Pallets ride along a conveyor on short rollers at each side. Each roller needs a running surface that carries the pallet's edge and keeps it on the line. Distances are from the line's middle.

- Roller: steel tube, 50 mm outside, starting at 290 mm. A 4.1 mm hole in it, at 325 mm, can hold the part in place.
- Pallet: flat underside of phenolic laminate, edge at 339 mm. It must ride 35 mm above the roller's axis.
- A pallet set down slightly aside must slide back to the middle.
- A fixed cover starts at 350 mm, 58 mm above the axis; no gap may open beside it for a pallet to drop into.
- Load 370 N, speed 18 m/min.
- Must be replaceable.
- 440 a year.

A 70 mm tread gives the 35 mm ride height. The sleeve is turned from acetal tube, which runs quietly and spares the laminate. Tread and bore are cut in one chucking, so the tread runs true to the bore.

The sleeve is 65 mm long, from 290 to 355 mm. Its outer end is an 84 mm flange whose face is a cone, falling to the tread over 11 mm. The cone starts under the cover's edge and ends at 340 mm. A pallet that lands on it slides inward, and then has 1 mm of play at each side.

The bore is 50.2 mm, so a worn sleeve slips off the 50 mm tube. One M6 thread, 30 mm from the flange end, takes a dog-point screw that enters the tube's hole. The wall there is 9.9 mm, enough for nine turns. The screw fixes the sleeve both along the tube and in rotation. It also draws the bore's 0.2 mm of play to one side, so the tread sits 0.1 mm off the roller's axis, which does a pallet no harm.

CAD program (CadQuery, mm):

```python
"""Stub sleeve. z starts at the flange's outer end, 355 mm from the line's middle, and runs toward the middle."""

import cadquery as cq

SLEEVE_D = 70
SLEEVE_FLANGE = 84
SLEEVE_FLANGE_T = 15
STUB_SLEEVE_L = 65
SLEEVE_BORE = 50.2
SLEEVE_SCREWS = (30, 68, 106)


def sleeve_screws(length):
    return [z for z in SLEEVE_SCREWS if z < length]


def sleeve_profile(length):
    """The flange is a cone that reaches under the rail cover, so that a pallet set down aside slides to the middle."""
    return [(SLEEVE_BORE / 2 + 1, 0), (SLEEVE_FLANGE / 2 - 1, 0), (SLEEVE_FLANGE / 2, 1), (SLEEVE_FLANGE / 2, 4), (SLEEVE_D / 2, SLEEVE_FLANGE_T),
            (SLEEVE_D / 2, length - 2), (SLEEVE_D / 2 - 2, length), (SLEEVE_BORE / 2, length), (SLEEVE_BORE / 2, 1)]


def sleeve_body(length):
    body = (
        cq.Workplane("XZ")
        .polyline(sleeve_profile(length))
        .close()
        .revolve(360, (0, 0), (0, 1))
        .rotate((0, 0, 0), (0, 0, 1), 180)
    )
    screws = (
        cq.Workplane("YZ")
        .pushPoints([(0, z) for z in sleeve_screws(length)])
        .circle(6 / 2)
        .extrude(SLEEVE_D / 2)
    )
    return body.cut(screws)


result = sleeve_body(STUB_SLEEVE_L)
```
